A drone's computer sits in a two-part cage, and this is the lower part. Datum: the cage's middle, z = 0 on its underside, ports toward −y, mm.

- Below: a cross-shaped riser with bars 64 × 22, and four 5 mm pegs 3.4 high, 25 out on the x and y axes.
- Computer board: 100 × 79, M2.5 screws at x = 40 and −46, y = −22.5 and 35.5. Cards and joints hang 6 below it, and leads run there too. It weighs 0.17 kg and gives off up to 25 W.
- Between two ports, at x = −16, there is a 3.5 gap.
- Upper part: 103 × 91 outside, resting at z = 10 on corner posts 4.6 × 5.4, centred on (±49.2, ±42.8). 2.2 mm screws enter the posts from below.
- Two stick-on antennas, 30 × 6, need flat outer walls.
- Straps hold the cage down.
- Ten a year.

Air and leads under the board set the height of its bosses. At 15.4 mm they leave 13 mm above the 2.4 mm floor, about twice what the cards need. The bosses are 7.6 mm across and take heat-set inserts.

The tray is printed in PETG on its floor, 108 × 94 mm. Its wall is 10 mm high, and chamfer and fillet leave 7.3 mm of it flat, enough for a 6 mm antenna. Above the rim a 2.6 mm step fills the space between the upper part's posts with 0.25 mm of play, and so locates it.

Four 24 mm square openings in the floor let air and leads through beside the riser. The peg holes are 5.8 mm, so four printed pegs go in despite the scatter of two prints; the straps take up the looseness. A small upright, 2.6 mm wide, guards the gap between the two ports.

The part in CadQuery (millimetres):

```python
"""Cage base."""

import cadquery as cq

M25_INSERT = 3.5
INSERT_DEPTH = 5.5
PEG_R = 25
PEG_CLEAR = 5.8
TRAY_L, TRAY_W, TRAY_H, TRAY_FLOOR, TRAY_STEP = 108, 94, 10, 2.4, 2.6
CAGE_L = 103
CAGE_W = 91
CAGE_POST = (4.6, 5.4)
CAGE_SCREWS = [(x * (CAGE_L - CAGE_POST[0]) / 2, y * (CAGE_W - CAGE_POST[1]) / 2) for x in (1, -1) for y in (1, -1)]
BOSS_H = 15.4
CARRIER_HOLES = [(x, y) for x in (40, -46) for y in (-22.5, 35.5)]  # the developer kit's 86 x 58
ON = (True, True, False)

tray = (
    cq.Workplane("XY")
    .box(TRAY_L, TRAY_W, TRAY_H, centered=ON)
    .edges("|Z").fillet(4)
    .faces("<Z").edges().chamfer(1.5)
    .faces(">Z").edges().fillet(1.2)
)

# a step between the posts of the top locates it
posts = (
    cq.Workplane("XY", origin=(0, 0, TRAY_H))
    .pushPoints(CAGE_SCREWS)
    .rect(CAGE_POST[0] + 0.5, CAGE_POST[1] + 0.5)
    .extrude(TRAY_STEP)
)
step = (
    cq.Workplane("XY", origin=(0, 0, TRAY_H))
    .rect(CAGE_L, CAGE_W)
    .extrude(TRAY_STEP)
    .cut(posts)
)
pocket = (
    cq.Workplane("XY", origin=(0, 0, TRAY_FLOOR))
    .rect(CAGE_L - 6, CAGE_W - 9)
    .extrude(TRAY_H + TRAY_STEP)
    .edges("|Z").fillet(11)
)
tray = tray.union(step).cut(pocket)

bosses = (
    cq.Workplane("XY", origin=(0, 0, TRAY_FLOOR))
    .pushPoints(CARRIER_HOLES)
    .circle(3.8)
    .extrude(BOSS_H - TRAY_FLOOR)
)
inserts = (
    cq.Workplane("XY", origin=(0, 0, BOSS_H))
    .pushPoints(CARRIER_HOLES)
    .circle(M25_INSERT / 2)
    .extrude(-(INSERT_DEPTH + 0.5))
)
tray = tray.union(bosses).cut(inserts)

# guard between two ports
guard = cq.Workplane("XY", origin=(-16, -CAGE_W / 2 + 2, TRAY_H + TRAY_STEP)).box(2.6, 4, 9, centered=ON)
tray = tray.union(guard)

pegs = cq.Workplane("XY").polarArray(PEG_R, 0, 360, 4).circle(PEG_CLEAR / 2).extrude(TRAY_H)
# air and cable ways
ways = cq.Workplane("XY").rarray(44, 44, 2, 2).rect(24, 24).extrude(TRAY_H).edges("|Z").fillet(3)
screws = cq.Workplane("XY").pushPoints(CAGE_SCREWS).circle(1.25).extrude(TRAY_H)

result = tray.cut(pegs).cut(ways).cut(screws)
```
